This housing holds a spring-loaded locating pin on a robot gripper in a dusty weld shop, and outside switches must sense a magnet ring that stops 12 and 62 mm behind its front face. Measured from that face and the pin axis, x towards the gripper: a 24.96 mm sleeve slides inside; a front plate has a 24.99 x 3 mm pilot and M5 screws at x = -18 and 16, 8.4 mm deep; a rear cap sits at 79 mm, its M5 screws at x = ±20, 9.4 mm deep; the gripper takes a centred 25 mm lug, crossed at x = 25 by 11 mm holes at 9 and 39 mm and 8 mm dowel holes at 24 and 54 mm. T-slot switches (mouth 5.4, inside 7, depth 4.6 mm) enter past the plate, clear beyond 17.5 mm from the axis at 45 degrees on the -x side; 6.6 cm³ of air is breathed each stroke, the pilot takes 225 N sideways, and 1,500 are needed yearly within 70 x 45 mm.

The magnet must be sensed through the wall, so the body is non-magnetic: aluminium 6061-T6, hard anodised for the sliding sleeve. Two T-slots along the whole length suit a hollow extrusion, sawn to 79 mm. Their floor corners have 0.4 mm radii for the die.

The slots lie on two 45 degree flanks, 22.5 mm from the axis. Their floors are at 17.9 mm, clear of the front plate, with 5.4 mm of wall to the bore. The section comes to 62 x 38 mm.

The bore is 25 H7 after coating, with 0.5 mm leads. The pilot bears on about 2.2 mm of it: 225 / (25 x 2.2) = 4 MPa.

The tight spot is the plate screw at x = 16. It has 1 mm of wall to the bore, 0.5 mm at the lead, and 1 mm to the first bolt hole. All four threads are 12 mm deep, past the screw tips.

A notch 3 mm wide and 0.6 mm deep in the rear face lets the bore breathe into one slot, away from the work.

The part in FreeCAD (millimetres):

```python
"""Body."""

import FreeCAD as App
import Part
from FreeCAD import Vector
from math import radians, sqrt, tan

BODY_L, BODY_T = 79, 38
NOSE_X, SHOULDER_X, LUG_X, LUG_T = -25, 12, 37, 25
FLANK = 22.5  # axis to the two 45 degree flanks
CORNER = 1  # chamfer of the long corners on the lug's side
BORE_D, BORE_LEAD = 25, 0.5  # H7 after anodising
SLOT_ANGLES = (225, 135)  # near and far flank
SLOT_MOUTH, SLOT_W, SLOT_DEPTH, SLOT_LIP = 5.4, 7, 4.6, 1.2  # takes a standard T-slot cylinder switch
SLOT_FLOOR = FLANK - SLOT_DEPTH
DIE_R = 0.4  # the corners of the slot's floor, rounded for the extrusion die
VENT_W, VENT_DEPTH = 3, 0.6  # an air notch in the rear face, from the bore to the far slot
ROW_X, ROW_PITCH, FIRST_DOWEL = 25, 15, 24
DOWEL_D, BOLT_D = 8, 11
DOWEL_Z = (FIRST_DOWEL, FIRST_DOWEL + 2 * ROW_PITCH)
BOLT_Z = (FIRST_DOWEL - ROW_PITCH, FIRST_DOWEL + ROW_PITCH)
SCREW_D = 5
TAP_DRILL = 4.2
CAP_SCREW_X = (-20, 20)
PLATE_SCREW_X = (-18, 16)  # the one on the lug's side stands midway between the bore and the first bolt hole
BODY_THREAD = 12
DRILL_PAST, DRILL_POINT = 2.5, 140  # tap drill beyond the thread

ORIGIN, X_AXIS, Y_AXIS, Z_AXIS = Vector(0, 0, 0), Vector(1, 0, 0), Vector(0, 1, 0), Vector(0, 0, 1)


def point_length(d, angle=DRILL_POINT):
    return d / 2 / tan(radians(angle / 2))


def tapped_hole(thread):
    """A blind M5 hole from z = 0 down: thread, tap drill and its point."""
    drilled = thread + DRILL_PAST
    profile = [(0, 0), (0, -drilled - point_length(TAP_DRILL)), (TAP_DRILL / 2, -drilled),
               (TAP_DRILL / 2, -thread), (SCREW_D / 2, -thread), (SCREW_D / 2, 0), (0, 0)]
    wire = Part.makePolygon([Vector(x, 0, z) for x, z in profile])
    return Part.Face(wire).revolve(ORIGIN, Z_AXIS, 360)


def body_section():
    reach = FLANK * sqrt(2)  # where the flanks would meet the x axis
    half = [
        (LUG_X, LUG_T / 2 - CORNER), (LUG_X - CORNER, LUG_T / 2), (SHOULDER_X, LUG_T / 2),
        (SHOULDER_X, BODY_T / 2 - CORNER), (SHOULDER_X - CORNER, BODY_T / 2),
        (BODY_T / 2 - reach, BODY_T / 2), (NOSE_X, reach + NOSE_X),
    ]
    outline = half + [(x, -y) for x, y in reversed(half)] + half[:1]
    return Part.Face(Part.makePolygon([Vector(x, y, 0) for x, y in outline]))


def switch_slot():
    groove = Part.makeBox(SLOT_DEPTH - SLOT_LIP, SLOT_W, BODY_L, Vector(0, -SLOT_W / 2, 0))
    corners = [e for e in groove.Edges if e.BoundBox.XMax < 0.1 and e.BoundBox.ZLength > 1]
    groove = groove.makeFillet(DIE_R, corners)
    mouth = Part.makeBox(2 * SLOT_DEPTH, SLOT_MOUTH, BODY_L, Vector(0, -SLOT_MOUTH / 2, 0))
    return groove.fuse(mouth).removeSplitter().translated(Vector(SLOT_FLOOR, 0, 0))


slot, hole = switch_slot(), tapped_hole(BODY_THREAD)

body = body_section().extrude(Vector(0, 0, BODY_L))
body = body.cut(Part.makeCylinder(BORE_D / 2, BODY_L)).Solids[0]
body = body.makeChamfer(BORE_LEAD, [e for e in body.Edges if isinstance(e.Curve, Part.Circle)])

for angle in SLOT_ANGLES:
    body = body.cut(slot.rotated(ORIGIN, Z_AXIS, angle))

vent = Part.makeBox(SLOT_FLOOR + 1, VENT_W, 2 * VENT_DEPTH, Vector(0, -VENT_W / 2, BODY_L - VENT_DEPTH))
body = body.cut(vent.rotated(ORIGIN, Z_AXIS, SLOT_ANGLES[1]))

for d, heights in ((DOWEL_D, DOWEL_Z), (BOLT_D, BOLT_Z)):
    for z in heights:
        body = body.cut(Part.makeCylinder(d / 2, BODY_T, Vector(ROW_X, -BODY_T / 2, z), Y_AXIS))

for x in PLATE_SCREW_X:
    body = body.cut(hole.rotated(ORIGIN, X_AXIS, 180).translated(Vector(x, 0, 0)))
for x in CAP_SCREW_X:
    body = body.cut(hole.translated(Vector(x, 0, BODY_L)))

result = body.removeSplitter()
Part.show(result)
```
